In a small geared rotor drive, this piece carries torque from a plastic gear at the bottom to a plastic propeller driver at the top, and passes the propeller's lift down to the gear's hub, which bears on the lower bush. Heights count from the seam of the arm: the gear fills z −12.8 to −9.45, bushes of 2.00 mm bore fill −9.3 to −5.8 and 8.8 to 12.3, and the driver starts at 12.55 with room for 5 mm of engagement; gear and driver will be bored to suit. It turns at up to 6,200 rpm with 5.5 mN·m, 8 at peak, and 0.57 N of lift. The gear goes on first, and the other end then has to pass up through both bushes. At four per aircraft, 400,000 are needed each year.

At 400,000 a year a headed pin beats a turned one, since heading wastes no bar. Stainless 304 runs in oiled bronze without rusting.

The head, 3.2 mm across and 0.8 mm thick, sits under the gear. Lift pulls it up against the gear, so the gear's press fit doesn't have to carry that load alone.

The running part is ground to 1.97 mm, 0.03 mm under the bushes' bore. Plastic on a smooth pin would slip in time, so both ends are knurled. The upper end steps down to a 1.8 mm neck from z 12.4 to 17.6, so that its knurl passes the bushes without scoring them.

Strength isn't what sets the size: 8 N·mm in the neck gives 16 × 8 / (π × 1.8³) = 7 MPa.

The model, in CadQuery:

```python
"""Rotor shaft. Its two knurls, inside the gear's bore and on the neck, are not drawn and have to be called up for making.
The neck is thinner so that its knurl passes the bushes."""

import cadquery as cq

GEAR_Z = -12.8
SHAFT_D = 1.97
SHAFT_NECK = 1.8
SHAFT_STEP = 12.4
SHAFT_END = 17.6
SHAFT_HEAD_D = 3.2
SHAFT_HEAD_H = 0.8
SHAFT_PROFILE = [(0, GEAR_Z - SHAFT_HEAD_H), (SHAFT_HEAD_D / 2 - 0.2, GEAR_Z - SHAFT_HEAD_H),
                 (SHAFT_HEAD_D / 2, GEAR_Z - SHAFT_HEAD_H + 0.2),
                 (SHAFT_HEAD_D / 2, GEAR_Z), (SHAFT_D / 2 + 0.15, GEAR_Z),
                 (SHAFT_D / 2, GEAR_Z + 0.15), (SHAFT_D / 2, SHAFT_STEP - 0.2), (SHAFT_NECK / 2, SHAFT_STEP),
                 (SHAFT_NECK / 2, SHAFT_END - 0.3), (SHAFT_NECK / 2 - 0.2, SHAFT_END), (0, SHAFT_END)]

shaft = cq.Workplane("XZ").polyline(SHAFT_PROFILE).close().revolve(360, (0, 0), (0, 1))

result = shaft
```
